- Covers the service opening under the lift's belt in a bench furnace. It is taken off, with a key, only to change the belt or reach the motor's screws.
- Datum: centre of the opening, which is 48 wide and 98 long with R6 corners, in a bare aluminium floor 3 mm thick.
- M3 clinch nuts in the floor at ±31 across and ±34 along. They end 1.5 mm above its upper face.
- The floor's underside is 6 mm above the bench, and nothing may touch down.
- The belt and pulleys run just above, so no finger may get through.
- The hatch must be earthed by the floor, with no wire of its own.
- It bears no load but its own weight. One per furnace, 400 a year.

With 6 mm under the floor and no load to carry, the hatch is a flat piece of 1.5 mm 5052-H32, laser-cut. An M3 button head adds 1.65 mm, so hatch and screws take 3.15 mm and leave 2.85 above the bench. The thickness also suits a 6 mm screw: 1.5 of hatch, 3 of floor and 1.5 of nut, so the whole nut is used and nothing sticks up toward the belt.

At 74 x 112 it overlaps the opening by 13 mm at the sides, where the screws are, and by 7 at the ends. The Ø3.4 holes then have their centres 6 mm from the edge, with 4.3 mm of metal left outside them. There are no other openings, as fingers must stay out.

It isn't anodised: bare metal on the bare floor earths it. Tumbling takes the burr off edges that a hand holds while the belt is changed.

The part in build123d (millimetres):

```python
"""Belt hatch."""

from build123d import *

def grid(xs, ys, centre=(0, 0)):
    return [(centre[0] + x, centre[1] + y) for x in xs for y in ys]


def row(pitch, count):
    return [pitch * (k - (count - 1) / 2) for k in range(count)]


def at_z(points, z):
    return [(x, y, z) for x, y in points]


UP = (0, 0, 1)
ON_BASE = (Align.CENTER, Align.CENTER, Align.MIN)
CLEARANCE = {3: 3.4, 4: 4.5, 5: 5.5, 6: 6.6}
HATCH = (74, 112)
HATCH_T = 1.5
HATCH_R = 6
HATCH_HOLES = grid(row(62, 2), row(68, 2))


def facing(places, way):
    """A location at each place, with its z along way."""
    return [Plane(origin=place, z_dir=way).location for place in places]


def holes(places, along, d, depth):
    with Locations(*facing(places, along)):
        Cylinder(d / 2, depth, align=ON_BASE, mode=Mode.SUBTRACT)


with BuildPart() as hatch:
    with BuildSketch():
        RectangleRounded(*HATCH, HATCH_R)
    extrude(amount=HATCH_T)
    holes(at_z(HATCH_HOLES, 0), UP, CLEARANCE[3], HATCH_T)

result = hatch.part
```
